Design the driven arm of a pick-and-place robot, one part for left and right, 200 a year. Origin: shoulder axis at mid-plane, x toward the elbow.
- The reducer's output, 63 mm across, ends 29 mm in front of mid-plane: seven M6 threads and, on x, a dowel hole on a 50 mm circle; 221 Nm.
- At x = 372, two 17 x 35 x 10 bearings carry the elbow shaft, outer faces at ±32. The forearm twists the arm with 86 Nm.
- Between them turns a crank 34 mm wide; its leg folds back to 25° from the centreline.
- At the upper stop a rod 22 mm thick lies 35 mm off the centreline, its 31 mm eye at x = 98. The eye's 30 mm post comes from the front; from 15 to 33 mm in front it is cut away to 1 mm beyond its axis, so that the arm's edge can pass.
- At the lower stop the rod lies 43.1 mm off the centreline; its 22 mm socket ends at x = 11, and the tube beyond is 16 mm thick.
- Stop pads, 20 x 25 mm, hit at x = ±69 from opposite sides, 8 mm off the centreline and 12 to 32 mm in front: 9.5 kN each.
- A fixed rib stands at x = -88.
- An 8 mm service pin enters at x = 85.

Light, stiff against twist and full of accurate seats: I mill it from solid 7075. It is 64 mm wide, 70 mm deep at the hub and 45 mm at the elbow.

A 3 mm recess centres the reducer, and a pin only clocks the arm. The seven screws carry the torque by friction, 221 / (7 × 0.025) = 1.26 kN each.

Pockets from the rear leave a 4 mm front skin and zigzag ribs of 4 mm against twist. The fork is 36 mm wide. From the elbow axis it is cut 82 mm deep at the edges for the folded leg but only 52 mm between them, so a 34 mm core ties the cheeks.

Both edges are rebated behind a 16 mm front flange, so the rod can sink in on either side. Two 16 mm fingers take the pads: a rib between two front bays, and a tail reaching to x = -85. The tail sees about 200 MPa at its weakest section, just inside the start of its 25 mm blend. The hub is cut away behind it.

The model, in CadQuery:

```python
"""Upper arm."""

import math
import cadquery as cq

arm_length = 372
upper_pivot = (52, 90)  # outward and up, from shoulder and elbow
arm_range = (-30, 85)  # downward from level
SIDES = (-1, 1)
clearance = {3: 3.2, 4: 4.5, 5: 5.5, 6: 6.6, 8: 9}
lead_in = 0.5
bearing_fit = 0.02
slip_fit = 0.02
diamond_shank = 4
bearing_d = 35
bearing_width = 10
bearing_seat = bearing_d - bearing_fit  # N7: takes 4 to 9 of the 11 to 25 microns of clearance
sliding_seat, bearing_float = bearing_d + slip_fit, 0.3  # H7, and the room behind its ring
arm_sliding = 1
groove_d, groove_width, circlip_t = 37, 1.6, 1.5
arm_root_r, arm_tip_r = 39.5, 22.5
arm_width = 64
hub_r = 35  # from the hub to x = 98 the edges run parallel
fork_gap, fork_depth, fork_corner, fork_flare = 36, 82, 11, (6, 2)  # deep enough for the crank's leg at the lower stop
fork_core_depth, fork_core_half = 52, 17  # the leg needs that depth only at the edges; between them a core ties the cheeks against twist
arm_wall, arm_skin, arm_rib, arm_corner = 5, 4, 4, 9
truss_from, truss_to, truss_ribs = 122, 286, 3  # zigzag ribs against twist
root_pocket, root_pocket_depth, neck_pocket = (38, 74, -24, 24), 37, (96, 120, -13, 13)
hub_pocket_d, hub_floor, hub_recess = 62, 14, 3
relief_r, relief_blend, relief_depth = 16.5, 8, 48  # the upper rod sinks into this rebate while the buffer gives
rebate_half, rebate_end, rebate_r = 23.5, 295, 12
hub_cut_along, hub_cut_r = 14, 11  # behind the tail the hub is cut away up to here, so that the rod's socket passes at the lower stop
finger_t, finger_length, finger_corner, tail_blend = 16, 85, 3, (54, 25)  # the two stop fingers; where the tail's blend begins, and its radius
bay_along, bay_depth, bay_r = (42, 92), 22, 6.5  # the buffers enter a bay on each side of the arm's own finger
zero_along, zero_pin, zero_seat, zero_access, zero_lead = 85, 8, 20, 10, 0.6
buffer_size = (20, 25)
buffer_overrun, stop_stroke = 0.5, 10  # degrees
output_d = 63
output_circle = 50

face = arm_width / 2
finger_rear_w = arm_width / 2 - buffer_size[0]
top_lift = math.radians(buffer_overrun + stop_stroke - arm_range[0])
relief_at = (
    upper_pivot[0] * math.cos(top_lift) + upper_pivot[1] * math.sin(top_lift),
    upper_pivot[1] * math.cos(top_lift) - upper_pivot[0] * math.sin(top_lift),
)


def outline_round(circles):
    """Straight tangents and arcs, anticlockwise round the circles (x, y, radius)."""
    runs = []
    for (x0, y0, r0), (x1, y1, r1) in zip(circles, circles[1:] + circles[:1]):
        way = math.atan2(y1 - y0, x1 - x0) + math.asin((r0 - r1) / math.hypot(x1 - x0, y1 - y0))
        out_x, out_y = math.sin(way), -math.cos(way)
        runs.append(((x0 + out_x * r0, y0 + out_y * r0), (x1 + out_x * r1, y1 + out_y * r1)))
    outline = cq.Workplane("XY", origin=(0, 0, -face)).moveTo(*runs[0][0])
    for (_, end), (following, _) in zip(runs, runs[1:] + runs[:1]):
        outline = outline.lineTo(*end).tangentArcPoint(following, relative=False)
    return outline.close()


def rounded_box(x0, x1, y0, y1, radius, depth, bottom=-face):
    return (
        cq.Workplane("XY", origin=((x0 + x1) / 2, (y0 + y1) / 2, bottom))
        .box(abs(x1 - x0), abs(y1 - y0), depth, centered=(True, True, False))
        .edges("|Z")
        .fillet(radius)
    )


def turned(x, profile):
    """A profile (radius, z) turned about the upright axis at x."""
    return cq.Workplane("XZ", origin=(x, 0, 0)).polyline(profile).close().revolve(360, (0, 0, 0), (0, 1, 0))


def clip_depth(way, sliding):
    """From a face to the wall of the groove that its circlip bears on."""
    return bearing_width + circlip_t + bearing_float * (way == sliding)


def bearing_seats(x, width, sliding):
    """A through bore with a circlip groove behind the bearing at each end; the sliding end is a little wider."""
    profile = []
    for way in SIDES:
        seat_r = (sliding_seat if way == sliding else bearing_seat) / 2
        wall = clip_depth(way, sliding)
        half = [
            (0, 0),
            (seat_r + lead_in, 0),
            (seat_r, lead_in),
            (seat_r, wall - groove_width),
            (groove_d / 2, wall - groove_width),
            (groove_d / 2, wall),
            (bearing_seat / 2, wall),
        ]
        profile += [(r, way * (width / 2 - depth)) for r, depth in half[::-way]]
    return turned(x, profile)


def arm_outline():
    knee = (arm_length * (arm_root_r - hub_r) / (arm_root_r - arm_tip_r), 0, hub_r)
    start, blend = tail_blend
    tail = [(0, 0, hub_r), (-start, finger_t / 2 + blend, -blend), (finger_corner - finger_length, finger_t / 2 - finger_corner, finger_corner)]
    return outline_round([knee, (arm_length, 0, arm_tip_r), knee, *tail, *[(x, -y, r) for x, y, r in tail[::-1]]])


def arm_bay(edge):
    return rounded_box(*bay_along, edge * finger_t / 2, edge * (arm_root_r + bay_r), bay_r, bay_depth, face - bay_depth)


def hub_cut():
    return rounded_box(
        -finger_length - hub_cut_r, hub_cut_along, -hub_r - hub_cut_r - 1, hub_r + hub_cut_r + 1, hub_cut_r, face + finger_rear_w
    )


def arm_relief(edge):
    """Room for the upper rod and its eye; both edges have it, since one arm serves left and right."""
    blend = (relief_at[0] + relief_r + relief_blend / 2, rebate_half - relief_blend, -relief_blend)
    circles = [(*relief_at, relief_r), blend, (rebate_end, rebate_half + rebate_r, rebate_r)]
    return outline_round([(x, edge * y, r) for x, y, r in circles][::edge]).extrude(relief_depth)


def arm_pockets():
    """The pocket in the neck, and the triangles between the ribs, which meet in the walls."""
    depth = arm_width - arm_skin
    shares = [0, *(n / truss_ribs for n in range(truss_ribs + 1)), 1]
    nodes = [(truss_from + share * (truss_to - truss_from), (-1) ** k * (rebate_half - arm_wall + arm_rib / 2)) for k, share in enumerate(shares)]
    pockets = [rounded_box(*neck_pocket, arm_corner, depth)]
    for k in range(truss_ribs + 1):
        pockets.append(
            cq.Workplane("XY", origin=(0, 0, -face))
            .polyline(nodes[k:k + 3][::(-1) ** k])
            .close()
            .offset2D(-arm_rib / 2, "intersection")
            .extrude(depth)
            .edges("|Z")
            .fillet(arm_corner)
        )
    return pockets


def fork_cut(depth, y, length):
    """The fork's gap, drawn as seen from the arm's edge; its mouth flares for the crank."""
    run, rise = fork_flare
    start = arm_length + arm_tip_r - run / 2
    half = [(start + run, fork_gap / 2 + rise), (start, fork_gap / 2), (arm_length - depth, fork_gap / 2)]
    return (
        cq.Workplane("XZ", origin=(0, y, 0))
        .polyline(half + [(x, -z) for x, z in half[::-1]])
        .close()
        .extrude(length)
        .edges("|Y")
        .edges("<X")
        .fillet(fork_corner)
    )


arm = arm_outline().extrude(arm_width)
for pocket in arm_pockets():
    arm = arm.cut(pocket)
arm = (
    arm.cut(cq.Workplane("XY", origin=(0, 0, -face)).circle(hub_pocket_d / 2).extrude(arm_width - hub_recess - hub_floor))
    .cut(hub_cut())
    .cut(rounded_box(*root_pocket, arm_corner, root_pocket_depth))
)
for edge in SIDES:
    arm = arm.cut(arm_relief(edge)).cut(arm_bay(edge))

zero_bore = turned(zero_along, [
    (0, -face),
    (zero_access / 2, -face),
    (zero_access / 2, face - zero_seat),
    (zero_pin / 2, face - zero_seat + zero_lead),
    (zero_pin / 2, face),
    (0, face),
])
output_recess = turned(0, [
    (0, face - hub_recess),
    (output_d / 2, face - hub_recess),
    (output_d / 2, face - lead_in),
    (output_d / 2 + lead_in, face),
    (0, face),
])
arm = (
    arm.cut(zero_bore)
    .cut(output_recess)
    .copyWorkplane(cq.Workplane("XY", origin=(0, 0, face)))
    .polarArray(output_circle / 2, 45, 270, 7)
    .hole(clearance[6], hub_recess + hub_floor)
    .moveTo(output_circle / 2, 0)
    .hole(diamond_shank, hub_recess + hub_floor)
)

arm = arm.cut(bearing_seats(arm_length, arm_width, arm_sliding))
arm = arm.cut(fork_cut(fork_core_depth, arm_root_r, 2 * arm_root_r))
for edge in SIDES:
    arm = arm.cut(fork_cut(fork_depth, edge * fork_core_half, -edge * arm_root_r))

result = arm
```
